- What a suction pool cleaner stands and slides on. It wears, and the owner changes it by hand.
- Datum: floor under the bell's centre; 0° points to the hose.
- Baffle plate above: underside at z = 12, 2 mm thick. Seven 4 mm holes on a 174 mm circle at 22, 64, 122, 180, 238, 296 and 338°. Its four weight pockets hang down to z = 3 and reach out to 78 mm radius.
- Four service screws on a 164 mm circle, to be covered.
- Bell's edge: underside at z = 7.5, out to 104 mm radius; cut away to z = 10, 34 mm wide, at each arch of the rim.
- Soft rim round it: edge 124 mm in radius, centred 6 mm toward the hose. Its arches, 8 mm high at 0° and 10 mm at ±86°, must stay open against 1.1 kPa. Its ten hooks grip under the bell's edge, down to z = 5, at ±23, ±63, ±108, ±126 and ±162°, each 10° wide; the ridges must stand between them.
- Grit of 6 mm must pass underneath.
- Load on the floor: 54 N, sliding over vinyl and welded seams in chlorinated water.
- 30,000 a year.

The pad has to slide on vinyl without scratching it and still hold its shape, so it is moulded in hard TPU of about 95 Shore A.

A ring 2 mm thick, from 79 to 94 mm radius, lies against the baffle plate and covers the screws. Eighteen ridges, 3.6 mm wide, carry it 10 mm above the floor, which lets the grit through. Shared evenly, 54 N is 3 N a ridge. Their ends are ramped to climb seams.

Six of the ridges are taller piers. They stand 5 degrees to each side of an arch's crown and end 0.4 mm under the rim, so suction can't draw the arch shut, while the crown stays free for water.

Seven studs press through the plate. Their barbs stand out only 0.3 mm and are ramped both ways, so the pad peels off by hand. The uneven hole spacing lets it fit one way only, with the piers under the arches.

The part in CadQuery (millimetres):

```python
"""Foot pad. The wearing part, in hard polyurethane of about 95 Shore A. Its ridges carry the cleaner, ramped to ride over seams and grilles; its ring covers the screws.
Its piers hold the rim's arches open, which the suction would draw shut."""

import math
import cadquery as cq

DRAFT = 1
BELL = [(7.5, 98, 0), (15, 97, 0), (24, 93.5, 0), (33, 86, -1), (43, 74, -4), (53, 62, -8), (61, 52.5, -10)]  # z, radius, centre x
FOOT_Z = BELL[0][0]
FLANGE_R, FLANGE_T = 104, 2.5  # under the rim
WAY_H = FOOT_Z + FLANGE_T
RIM_R = 124
RIM_OFFSET = 6
RIM_BEAD_R = 107.5
RIM_SHOULDER, RIM_SHOULDER_Z = 8, 10
RIM_T, RIM_SINK = 1.8, 0.4  # a limp lip of about 65 Shore A, cut off flat where it lies on the floor
SIDE_ARCH = (86, 18, WAY_H, 2.5)
LEAD_ARCH = (0, 14, 8, 5)  # it scoops up what lies in the cleaner's path
PAD_R, PAD_BORE_R, PAD_T = 94, 79, 2
RIDGES, RIDGE_W, RIDGE_INSET, RIDGE_RAMP, RIDGE_FALL = (33, 53, 117, 135, 153, 171), 3.6, 8, 2, 12  # angles to each side
PIER_ANGLE, PIER_RAMP, PIER_PLAY = 5, 5, 0.4  # two taller ridges stand as piers in each arch of the rim, one to each side of its crown
PIERS = (LEAD_ARCH[0] + PIER_ANGLE, SIDE_ARCH[0] - PIER_ANGLE, SIDE_ARCH[0] + PIER_ANGLE)
BARBS, BARB_PCD, BARB_D = (22, 64, 122, 180, 238, 296, 338), 174, 4  # unevenly spaced, so the pad fits one way only
BARB_LIP, BARB_RAMP, BARB_H = 0.3, 0.5, 3  # ramped both ways, so the pad presses on and peels off by hand
BAFFLE_T = 2
BAFFLE_Z = WAY_H + PAD_T


def lean(depth, angle=DRAFT):
    return depth * math.tan(math.radians(angle))


def polar(r, angle):
    return r * math.cos(math.radians(angle)), r * math.sin(math.radians(angle))


def ease(t):
    t = min(max(t, 0), 1)
    return t * t * (3 - 2 * t)


def rim_section(angle):
    """Radius and height of the lip's edge, and of its shoulder, at an angle from the hose side."""
    at, span, high, pull = min(SIDE_ARCH, LEAD_ARCH, key=lambda arch: abs(angle - arch[0]))
    arch, r = ease(1 - abs(angle - at) / span), RIM_R + polar(RIM_OFFSET, angle)[0]
    return r - pull * arch, (high + RIM_SINK) * arch - RIM_SINK, r - RIM_SHOULDER, RIM_SHOULDER_Z + (high + RIM_T - RIM_SHOULDER_Z) * arch


def ridge_r(angle):
    return RIM_R + polar(RIM_OFFSET, angle)[0] - RIDGE_INSET


def pier_top(angle):
    """The height of a pier's tip, just under the lip's shoulder."""
    return rim_section(abs(angle))[-1] - RIM_T - PIER_PLAY


def under_arch(angle, end):
    """A strip along a pier, from the floor up to the bell's edge, the bead and the lip."""
    top = pier_top(angle)
    foot = 2 * RIDGE_W
    crest = foot - lean(BAFFLE_Z, RIDGE_FALL)
    side = (
        cq.Workplane("XZ")
        .polyline([(PAD_BORE_R, 0), (end, 0), (end, top), (ridge_r(angle), top), (RIM_BEAD_R, WAY_H), (PAD_BORE_R, WAY_H)])
        .close()
        .extrude(3 * RIDGE_W, both=True)
    )
    return (
        cq.Workplane("YZ")
        .polyline([(-foot, 0), (foot, 0), (crest, BAFFLE_Z), (-crest, BAFFLE_Z)])
        .close()
        .extrude(end)
        .intersect(side)
        .rotate((0, 0, 0), (0, 0, 1), angle)
    )


def under_bell():
    """All that lies under the foot pad's ring and the bell's flange, and clear of the lip. Along each pier it rises to the rim."""
    end = ridge_r(0) + 1
    low = FOOT_Z - lean(end - FLANGE_R, RIDGE_FALL)
    body = (
        cq.Workplane("XZ")
        .polyline([(0, -40), (2 * end, -40), (2 * end, low), (end, low), (FLANGE_R, FOOT_Z), (PAD_R + 0.5, FOOT_Z), (PAD_R, WAY_H), (0, WAY_H)])
        .close()
        .revolve(360, (0, 0, 0), (0, 1, 0))
    )
    for angle in PIERS:
        for s in (1, -1):
            body = body.union(under_arch(s * angle, 2 * end))
    return body


def ridge(angle):
    """A ridge or pier with ramped ends, at its full height."""
    rise = PIER_RAMP if angle in PIERS else RIDGE_RAMP
    middle = (PAD_BORE_R + 1 + ridge_r(angle)) / 2
    sections = [
        cq.Sketch()
        .rect(ridge_r(angle) - PAD_BORE_R - 1 - 2 * ramp + 2 * lean(z), RIDGE_W + 2 * lean(z - WAY_H))
        .vertices()
        .fillet(1.2)
        .moved(cq.Location((middle, 0, z)))
        for z, ramp in ((0, rise), (rise, 0), (BAFFLE_Z, 0))
    ]
    return cq.Workplane("XY").placeSketch(*sections).loft(ruled=True)


pad = (
    cq.Workplane("XZ")
    .polyline([(PAD_BORE_R, WAY_H), (PAD_R, WAY_H), (PAD_R - lean(PAD_T), BAFFLE_Z), (PAD_BORE_R + lean(PAD_T), BAFFLE_Z)])
    .close()
    .revolve(360, (0, 0, 0), (0, 1, 0))
)

room = under_bell()
for angle in RIDGES + PIERS:
    for s in (1, -1):
        pad = pad.union(ridge(angle).rotate((0, 0, 0), (0, 0, 1), s * angle).intersect(room))

# barbed studs, which snap through the baffle plate
barb = (
    cq.Workplane("XZ")
    .polyline([
        (0, 0),
        (BARB_D / 2, 0),
        (BARB_D / 2, BAFFLE_T),
        (BARB_D / 2 + BARB_LIP, BAFFLE_T + BARB_RAMP),
        (BARB_D / 2 - 0.6, BAFFLE_T + BARB_H),
        (0, BAFFLE_T + BARB_H),
    ])
    .close()
    .revolve(360, (0, 0, 0), (0, 1, 0))
    .val()
)
barbs = (
    cq.Workplane("XY", origin=(0, 0, BAFFLE_Z))
    .pushPoints([polar(BARB_PCD / 2, angle) for angle in BARBS])
    .eachpoint(lambda loc: barb.moved(loc), useLocalCoordinates=True)
)
pad = pad.union(barbs)

result = pad
```
